- Closes a diaphragm valve's body, guides its piston and is its air cylinder.
- Datum: z up the stem from the pipe's axis.
- Body: top face z = 37; 52 mm bore down to the diaphragm's seat at z = 24.
- Diaphragm: rim 40 to 50 mm in diameter, 1.2 mm thick, to be squeezed to 1.0.
- Piston: 13.9 mm stem, its O-ring at z = 38.5; 49.9 mm head, underside z = 52. Lifts 4 mm.
- Cap: bears at z = 109, with a 49.8 mm spigot 5 mm deep. Two M6 screws, 33.9 mm off the axis, pull it toward the body.
- Air, in nine valves of eleven: 5.5 to 7 bar under the piston, by an M5 fitting with a 3.5 mm thread, in varying directions.
- A torn diaphragm must show outside, and not leak into the air side.
- IPA vapour outside.
- 11 per cabinet, 440 a year.

It touches air and vapour but not the liquid, so 6061-T6 does, turned from bar and anodised. Milling and drilling add the ports.

A 58 mm outside over the 50 mm bore passes inside the cap's screws. The 4 mm wall sees 0.7 × 50 / (2 × 4) = 4.4 MPa. A plain 51.9 mm spigot lets the bonnet turn in the body until its air port points the right way; the cap's screws then clamp it. Its shoulder stops on the body with the spigot's end at z = 25, which leaves the diaphragm's rim exactly 1.0 mm.

The stem bore runs from z = 31 to 45, so the O-ring stays in it through the lift. The M5 port at z = 48.5 opens between the cylinder's floor and the resting piston. A 2.5 mm hole up from the diaphragm's room meets a 4 mm hole to the outside, where a leak shows. The cylinder's mouth flares to lead the piston's ring in.

The model, in build123d:

```python
"""Valve bonnet. Guides the stem and is the air cylinder. It turns freely on its spigot until its pilot port is aimed; the cap's screws then
clamp its shoulder on the body, which sets the squeeze of the diaphragm's rim."""

import math
from build123d import *

DRILL_POINT = 140
VALVE_FACE = 37
WEB_Z = 24
BONNET_D = 58
BONNET_SPIGOT = 52
BONNET_TOP = 109
CYLINDER_D = 50
STEM_D = 14
PILOT_Z = 48.5
CYLINDER_FLOOR = 45
PILOT_SPOT = (12, 0.7)
WEEP_Y, WEEP_Z = -15, 40.5  # vents the room behind a valve's diaphragm, and shows when that leaks
MOAT_D = 40
Y = Vector(0, 1, 0)
Z = Vector(0, 0, 1)
ADD, CUT = Mode.ADD, Mode.SUBTRACT


def rod(d, start, end, mode=ADD):
    way = Vector(end) - Vector(start)
    with Locations(Plane(start, z_dir=way)):
        Cylinder(d / 2, way.length, align=(Align.CENTER, Align.CENTER, Align.MIN), mode=mode)


def turn(*profile, mode=ADD):
    """The closed profile of (r, z) revolved about z; a third figure chamfers that corner."""
    with BuildSketch(Plane.XZ) as half:
        with BuildLine():
            Polyline(*[corner[:2] for corner in profile], close=True)
        make_face()
        for r, z, size in (corner for corner in profile if len(corner) > 2):
            chamfer(half.vertices().sort_by_distance((r, z, 0))[0], size)
    revolve(half.sketch, Axis.Z, mode=mode)


def blind_hole(d, start, end):
    rod(d, start, end, CUT)
    with Locations(Plane(end, z_dir=Vector(end) - Vector(start))):
        Cone(d / 2, 0, d / 2 / math.tan(math.radians(DRILL_POINT / 2)), align=(Align.CENTER, Align.CENTER, Align.MIN), mode=CUT)


WEEP_HOLES = [(4, (0, -BONNET_D / 2, WEEP_Z), Y, BONNET_D / 2 + WEEP_Y + 2), (2.5, (0, WEEP_Y, WEB_Z + 7), Z, WEEP_Z - WEB_Z - 7)]  # size, mouth, way, depth

t, r, bore, stem = BONNET_SPIGOT / 2 - 0.05, BONNET_D / 2, CYLINDER_D / 2, STEM_D / 2
with BuildPart() as part:
    turn((MOAT_D / 2, WEB_Z + 1, 0.5), (t, WEB_Z + 1, 1), (t, VALVE_FACE), (r, VALVE_FACE), (r, BONNET_TOP), (bore + 0.8, BONNET_TOP), (bore, BONNET_TOP - 2.5),
         (bore, CYLINDER_FLOOR), (stem, CYLINDER_FLOOR, 0.8), (stem, WEB_Z + 7), (MOAT_D / 2, WEB_Z + 7))
    rod(5, (0, 20, PILOT_Z), (0, r, PILOT_Z), CUT)
    rod(PILOT_SPOT[0], (0, r - PILOT_SPOT[1], PILOT_Z), (0, r + 1, PILOT_Z), CUT)  # for the fitting's seal
    for d, mouth, way, depth in WEEP_HOLES:
        blind_hole(d, mouth, Vector(mouth) + way * depth)

result = part.part
```
